A fuse tube stands on a toggle that must fold when the link melts. Design the fitting between them; arc gas leaves through it.

Datum: tube axis and lower end face. The tube is 30 mm across for 26.7 mm, with a 13 mm gas bore and a 3 mm pin 4 mm up, 45° from the rear. The toggle's 5 mm pin is 35 mm behind, 14 mm up, in a boss 23.4 mm wide between cheeks 37 mm apart. The toggle's stops, at 0 and 35° of fold, need a plane 29 mm behind, from 7 mm below to 26 mm above.

A flipper 1.5 mm thick blocks the fold against 2.0 N m, then turns down about a shaft 44 mm behind, 16 mm below. Its rear edge is 24 mm behind, its top 24.5 mm below.

Recoil lifts the tube with 2 kN. The falling tube's mouth lands on rubber, 5 mm beyond the datum. Outdoors; 20,000 yearly.

Two hinge arms and a hanging tooth around a socket would cost much milling from bar, so I cast the part in brass by lost wax and machine the socket and pin holes. Brass also stands the rain.

The socket is 30.2 mm wide and 26.5 mm deep; its bond sees 2,000 N / (π x 30 x 26.5 mm²) = 0.8 MPa. Below it a 5 mm lip carries the tube's end. Its 14 mm mouth doesn't throttle the 13 mm bore.

The arms are 5 mm thick and 24 mm apart, which leaves 0.3 mm each side of the boss and 1.5 mm to the cheeks. They deepen to 17 mm at the barrel, where the recoil gives 1,000 N x 22 mm / (5 x 17² / 6 mm³) = 91 MPa.

A 7 mm rib down the back gives both toggle stops one flat face. It ends in a tooth, 0.2 mm behind the flipper's edge. Where they meet, the tooth's face lies about 18° off an arc about the flipper's shaft, so its push helps the flipper off.

The part in FreeCAD (millimetres):

```python
"""Lower ferrule. z = 0 is its mouth, 5 mm below the tube's end face (the brief's datum); the rear is +y."""

import math

import FreeCAD as App
import Part
from FreeCAD import Vector


def polar(r, angle, centre=(0, 0)):
    return centre[0] + r * math.cos(math.radians(angle)), centre[1] + r * math.sin(math.radians(angle))


def at(u, z, x=0):
    return Vector(x, -u, z)


TUBE_A = 44
TUBE_D = 34
SPIGOT_D = 30
BOND = 0.1
MOUTH_H, MOUTH_D, STEP_L, LIP_L, LOWER_D, LOWER_L = 11, 14, 2.5, 5, 36, 31.5
PIN_ANGLE = 45
PIN_D = 3
PIN_L = 8
LOWER_PIN_Z = 9
PIVOT = (9, 30)
BOSS_R = 5.5
RIB_GAP = 6
RIB_A, RIB_W, FORK = PIVOT[0] + RIB_GAP, 7, (24, 34)
COIL_WIRE = 2.2
COIL_R = 7.4
FLIPPER_WEB = (20, 33)
FLIPPER_H = -COIL_R - COIL_WIRE / 2
TOOTH_PLAY, TOOTH_SLOPE, TOOTH_ARC = 0.2, 0.8, 10  # the slope helps the flipper off the tooth
CATCH_R = math.hypot(FLIPPER_WEB[0], FLIPPER_H)
CATCH_ANGLE = math.degrees(math.atan2(FLIPPER_H, FLIPPER_WEB[0]))
PIVOT_HOLE = 5.3


def outline(corners):
    """A face on x = 0 through corners (u, z) or (u, z, radius), with u forward, along -y."""
    points = [at(*c[:2]) for c in corners]
    bends = []
    for i, (p, c) in enumerate(zip(points, corners)):
        if len(c) < 3:
            bends.append([p])
            continue
        r = c[2]
        back = (points[i - 1] - p).normalize()
        ahead = (points[(i + 1) % len(points)] - p).normalize()
        half = back.getAngle(ahead) / 2
        start = p + back * (r / math.tan(half))
        middle = p + (back + ahead).normalize() * (r / math.sin(half) - r)
        end = p + ahead * (r / math.tan(half))
        bends.append([start, middle, end])
    edges = []
    for i, bend in enumerate(bends):
        edges.append(Part.LineSegment(bends[i - 1][-1], bend[0]).toShape())
        if len(bend) == 3:
            edges.append(Part.Arc(*bend).toShape())
    return Part.Face(Part.Wire(edges))


def slab(corners, width):
    """A side outline, spread evenly across x."""
    face = outline(corners)
    face.translate(Vector(-width / 2, 0, 0))
    return face.extrude(Vector(width, 0, 0))


def turned(corners):
    # drawn on the +y side, so that the seam ends up inside the rib
    face = outline([(-c[0], *c[1:]) for c in corners])
    return face.revolve(Vector(0, 0, 0), Vector(0, 0, 1), 360)


def pin_seat(z, d):
    """On a ferrule's back, with z pointing out."""
    turn = App.Rotation(Vector(0, 0, 1), PIN_ANGLE) * App.Rotation(Vector(0, 1, 0), 90)
    return App.Placement(Vector(*polar(d / 2, PIN_ANGLE), z), turn)


FERRULE_PIVOT, RIB_TOP = (PIVOT[0] - TUBE_A, PIVOT[1] - MOUTH_H), MOUTH_H + LOWER_L

tip, arm = polar(CATCH_R - TOOTH_PLAY - TOOTH_SLOPE, CATCH_ANGLE - TOOTH_ARC), BOSS_R + 1
tooth = [
    (RIB_A, RIB_TOP),
    (RIB_A, tip[1], 1),
    (*tip, 0.5),
    (FLIPPER_WEB[0] - TOOTH_PLAY, FLIPPER_H),
    (FLIPPER_WEB[0] + 6, FLIPPER_H),
    (33, MOUTH_H),
    (33, RIB_TOP),
]
(a, h), root = FERRULE_PIVOT, -LOWER_D / 2

# Fork arms
arms = slab([
    (0, h - arm),
    (0, LOWER_L - 2),
    (root, LOWER_L - 2, 10),
    (a - arm, h + arm - 1, arm - 0.5),
    (a - arm, h - arm, arm - 0.5),
], FORK[1])
arms = arms.cut(Part.makeBox(FORK[0], 2 * TUBE_A, 2 * LOWER_L, Vector(-FORK[0] / 2, -TUBE_A, -LOWER_L)))

# Body, with the arms' roots rounded
body = turned([
    (0, 0),
    (TUBE_D / 2, 0),
    (TUBE_D / 2, STEP_L, 0.6),
    (LOWER_D / 2, STEP_L),
    (LOWER_D / 2, LOWER_L),
    (0, LOWER_L),
])
part = body.fuse(arms)
roots = [
    e for e in part.Edges
    if all(
        abs(math.hypot(v.X, v.Y) - LOWER_D / 2) < 1e-3 and h - arm - 0.01 < v.Z < LOWER_L - 2 + 0.01
        for v in e.Vertexes
    )
]
part = part.makeFillet(0.6, roots)

# Rib and tooth, rounded where the rib's sides meet the body
part = part.fuse(slab(tooth, RIB_W).translated(at(-TUBE_A, -MOUTH_H))).removeSplitter()
rib_roots = [
    e for e in part.Edges
    if abs(abs(e.CenterOfMass.x) - RIB_W / 2) < 1e-3
    and abs(math.hypot(e.CenterOfMass.x, e.CenterOfMass.y) - LOWER_D / 2) < 1e-3
]
part = part.makeFillet(2, rib_roots)

# Holes
part = part.cut(Part.makeCylinder(SPIGOT_D / 2 + BOND, LOWER_L - LIP_L + 1, Vector(0, 0, LIP_L)))
part = part.cut(Part.makeCylinder(MOUTH_D / 2, LOWER_L + 2, Vector(0, 0, -1)))
part = part.cut(Part.makeCylinder(
    PIVOT_HOLE / 2, FORK[1] + 2, at(*FERRULE_PIVOT, -FORK[1] / 2 - 1), Vector(1, 0, 0)
))
pin = Part.makeCylinder(PIN_D / 2, PIN_L + 1, Vector(0, 0, -PIN_L))
part = part.cut(pin.transformed(pin_seat(LOWER_PIN_Z, LOWER_D).toMatrix()))

result = part
Part.show(result)
```
